A robot's shoulder has two crossed drives. This part hangs the second (roll) on the shaft of the first (pitch).

- Datum: where the axes cross; x outward, −y forward. The right and left arms are mirror images.
- Shaft: 50 mm across, end face at x = −56, with a 25 mm pocket 3.5 mm deep and an 18 mm bore for a cable. Six M4 x 50 screws on a 32 mm circle must pass through this part into the pitch drive. Their heads seat 8 mm beyond the shaft's end face.
- Two 5 mm pins on a 39 mm circle stand 8 mm out of the shaft.
- Roll drive: axis along y, 84 mm flange with its rear face at y = −6, 72 mm body behind it. Six M3 x 25 screws on a 78 mm circle enter 6 mm.
- The 4.6 mm cable goes on to the back of the roll drive.
- A cover swings round it: nothing behind y = 26 at the shaft.
- Peak torque: 57 N m on each axis.
- 200 a year.

The long M4 screws are the problem: their heads lie inside the shoulder, where the roll drive will sit. So the part is an open ring, and the screws are driven through it while it is still empty. Wells of 7.5 mm through the ring guide three of them; two more only notch its front face, 1.75 mm deep, and the sixth passes in front of it. The drive goes in afterwards.

The ring is 84 mm outside and 72 mm inside, which leaves a 6 mm wall. The drive's M3 threads have 1.5 mm on either side there, and four of them only 1 mm toward the notches, so I use 7075-T6. To stiffen that thin wall the ring is 31 mm deep, from y = −6 to 25, just short of the swinging cover.

A 10 mm stub with a 25 mm spigot centres the part on the shaft. The two pins can take the whole torque if the clamped faces slip: 57 / 0.039 = 1.5 kN each. The cable comes through the 18 mm bore and turns back in a groove beside the drive's body.

Top and bottom are alike, so the same part serves the other arm turned over. The ring is milled from both sides, then the stub standing up. The wells and the seats of the M4 heads are cut last, with the stub down; that tool must reach 90 mm, through the ring's outer wall.

CAD program (OpenSCAD, mm):

```openscad
// Shoulder yoke. A ring for the roll module's flange on a hollow stub; it is turned over for the right arm. Its screws are driven through the empty ring.

$fn = 96;
FINE = 192;  // facets of the large rounds
eps = 0.01;

PITCH = 0.5;  // M3
CLEARANCE = 4.5;  // M4
COUNTERBORE = 7.5;
SLIP = 0.04;  // play of a spigot or bonded seat, taken off the shaft
LEAD_IN = 0.4;  // chamfer on seats and spigots
SHOULDER_X = 214;
DOWEL_L = 16;
DOWEL_HOLE = 5.1;

// The joint module. Its output face is z = 0, and the module lies below it; stations are depths.
output = [32, 6];  // bolt circle, count
flange = [84, 10, 29];  // outside, from, to
mount = [78, 6, 3, 25];  // bolt circle, count, thread, screw length
body = 72;

FRAME_X = 86;
FRAME_T = 8;
PITCH_X = FRAME_X + FRAME_T + flange[2];
SHAFT_D = 50;
SHAFT_SEAM = 158;  // from the chest's middle
PAD_X = 46;  // the yoke's pad from the shoulder's centre
SHAFT_L = SHAFT_SEAM - PITCH_X;
STUB_L = SHOULDER_X - PAD_X - SHAFT_SEAM;
SHAFT_BORE = 18;
SHAFT_PILOT = [25, 3];  // the yoke's spigot: diameter, length
SHOULDER_SLOT = 26;  // half width
SHOULDER_Y = -35;  // the roll module's output face
SHAFT_GRIP = 43;

radius = flange[0] / 2;
back = SHOULDER_SLOT - 1;
front = SHOULDER_Y + flange[2];
long = SHAFT_PILOT[1];
spigot = (SHAFT_PILOT[0] - SLIP) / 2;


// Places on a bolt circle.
module ring(pcd, count, z = 0, start = 0) {
    for (k = [0 : count - 1])
        rotate(start + 360 * k / count) translate([pcd / 2, 0, z]) children();
}

module drill(d, depth) {
    translate([0, 0, -depth]) cylinder(d = d, h = depth + eps);
}

// A blind thread, with the tap drill going further.
module tapped(m, bite) {
    thread_depth = ceil(2 * (bite + 1.5 * PITCH)) / 2;
    drill(m, thread_depth);
    drill(m - PITCH, thread_depth + 2 * PITCH);
}

// A round seat with its lead-in, sunk below the frame.
module seat(d, depth, edge = LEAD_IN) {
    rotate_extrude($fn = FINE)
        polygon([[0, eps], [d / 2 + edge + eps, eps], [d / 2, -edge],
                 [d / 2, -depth - eps], [0, -depth - eps]]);
}

// Frames: the pad looks along -x, the pitch module along +x, the roll module along -y.
module on_pad() {
    translate([-PAD_X, 0, 0]) rotate([0, -90, 0]) children();
}

module on_pitch() {
    translate([PITCH_X - SHOULDER_X, 0, 0]) rotate([0, 90, 0]) children();
}

module on_shoulder() {
    translate([0, SHOULDER_Y, 0]) rotate([90, 0, 0]) children();
}

module face() {
    offset(r = -12) offset(delta = 12) {
        circle(radius, $fn = FINE);
        translate([-PAD_X, -SHAFT_D / 2]) square([PAD_X, SHAFT_D]);
    }
}

module stub() {
    rotate_extrude($fn = FINE)
        polygon([[0, -1], [(SHAFT_D - SLIP) / 2, -1], [(SHAFT_D - SLIP) / 2, STUB_L],
                 [spigot, STUB_L], [spigot, STUB_L + long - LEAD_IN],
                 [spigot - LEAD_IN, STUB_L + long], [0, STUB_L + long]]);
}

module yoke() {
    difference() {
        union() {
            translate([0, back, 0]) rotate([90, 0, 0])
                linear_extrude(back - front) face();
            translate([-PAD_X, -back, -SHAFT_D / 2])
                cube([PAD_X - radius - 0.5, front + back + eps, SHAFT_D]);
            on_pad() stub();
        }

        on_shoulder() translate([0, 0, -flange[2]]) seat(body, back - front);
        on_pad() translate([0, 0, -14]) cylinder(d = SHAFT_BORE, h = 40);

        // the bus runs back beside the motor
        translate([-body / 2 - 0.5, back + eps, 0]) rotate([90, 0, 0])
            cylinder(r = 5, h = back - front + 2 * eps);

        on_shoulder() ring(mount[0], mount[1], -flange[2], 180 / mount[1])
            tapped(mount[2], mount[3] - (flange[2] - flange[1]));

        // They clamp yoke and shaft to the pitch module's output, face to face: 33 kN hold 90 N m by friction alone, and 220 N m of bending.
        on_pitch() ring(output[0], output[1], 0, 180 / output[1]) {
            cylinder(d = CLEARANCE, h = SHAFT_GRIP + eps);
            translate([0, 0, SHAFT_GRIP])
                cylinder(d = COUNTERBORE, h = PAD_X + radius + 2 + eps);
        }

        // across the seam
        on_pitch() ring(39, 2, SHAFT_L - DOWEL_L / 2)
            cylinder(d = DOWEL_HOLE, h = DOWEL_L + 0.5);
    }
}

yoke();
```
